Needed: the turning disc of a holding brake. Springs squeeze it between two flat steel faces when power is off; otherwise it spins freely at up to 6000 rpm.

- Clamping force 527 N. The brake must hold 6.4 N m, using both faces.
- The steel faces stand 5.15 mm apart when the brake is open; 0.15 mm of that is wanted as free play.
- One face has a 36 mm bore. Three spacers, 6.5 mm in diameter on a 65.6 mm circle, stand round the disc.
- It slides along a steel hub with 16 straight-sided teeth: 30 mm across the roots, 34 mm over the tips, each tooth 3.4 mm wide at its root and 2.4 at its tip. Rocking on the hub: under half a degree.
- Stops under way are emergencies only. Dry, up to 120 °C.
- 8,000 a year.

Holding torque with little force wants friction far out. The spacers leave a 59.1 mm circle, so I make the disc 57 mm and put the linings between 46 and 57 mm. At that 25.8 mm mean radius, 6.4 N m needs a friction of 6.4 / (2 × 527 × 0.0258) = 0.235. A filled phenolic compound, bought at 0.35 to 0.45, leaves a good margin.

The whole disc is that one compound, hot pressed, so there is no bonded lining to come loose. Pressure on the linings is 527 N over 890 mm², about 0.6 MPa.

It is 5 mm thick, which gives the free play. The web inside the linings is 4 mm, so only the linings touch the steel faces and only they are faced to size.

The splines are broached with 0.05 mm of play on each flank, which lets the disc slide and rock by 0.36°. If friction reaches 0.45 the 12.2 N m loads each tooth with about 48 N, less than 10 MPa on its flank. Bevelled mouths guide the broach and the hub.

The part in CadQuery (millimetres):

```python
"""Friction disc."""

import math
import cadquery as cq

LEAD = 0.5  # lead-in bevel at the bore's mouths
DISC_D, DISC_LINING, DISC_T, DISC_WEB, DISC_STOCK = 57, 46, 5, 4, 0.2
SPLINES, SPLINE_ROOT, SPLINE_TIP, SPLINE_W, SPLINE_PLAY = 16, 30, 34, (3.4, 2.4), 0.04


def turned(x, y, angle):
    a = math.radians(angle)
    return x * math.cos(a) - y * math.sin(a), x * math.sin(a) + y * math.cos(a)


def spline(play):
    """Straight-sided splines; play widens them for the disc."""
    root, tip, corners = SPLINE_ROOT / 2 + play, SPLINE_TIP / 2 + play, []
    foot, crest = [width / 2 + play for width in SPLINE_W]
    for k in range(SPLINES):
        for x, y in ((root, -foot), (tip, -crest), (tip, crest), (root, foot)):
            corners.append(turned(x, y, 360 * k / SPLINES))
    return cq.Sketch().polygon(corners + corners[:1]).vertices().fillet(0.3).reset()


def disc_moulding():
    """Its bore is bevelled at both mouths, so that the teeth broached in it have a lead-in."""
    web, lining, rim, low, high = (DISC_T - DISC_WEB) / 2, DISC_LINING / 2, DISC_D / 2, -DISC_STOCK, DISC_T + DISC_STOCK
    bore, mouth = SPLINE_ROOT / 2 - DISC_STOCK, SPLINE_ROOT / 2 + LEAD
    return (
        cq.Workplane("XZ")
        .polyline([
            (mouth, web), (lining - web, web), (lining + DISC_STOCK, low), (rim - 0.1, low), (rim, DISC_T / 2), (rim - 0.1, high),
            (lining + DISC_STOCK, high), (lining - web, DISC_T - web), (mouth, DISC_T - web), (bore, DISC_T - web - mouth + bore), (bore, web + mouth - bore)])
        .close()
        .revolve(360, (0, 0, 0), (0, 1, 0))
    )


result = (
    disc_moulding()
    .intersect(cq.Workplane("XY").box(2 * DISC_D, 2 * DISC_D, DISC_T, centered=(True, True, False)))
    .cut(cq.Workplane("XY").placeSketch(spline(SPLINE_PLAY)).extrude(DISC_T))
)
```
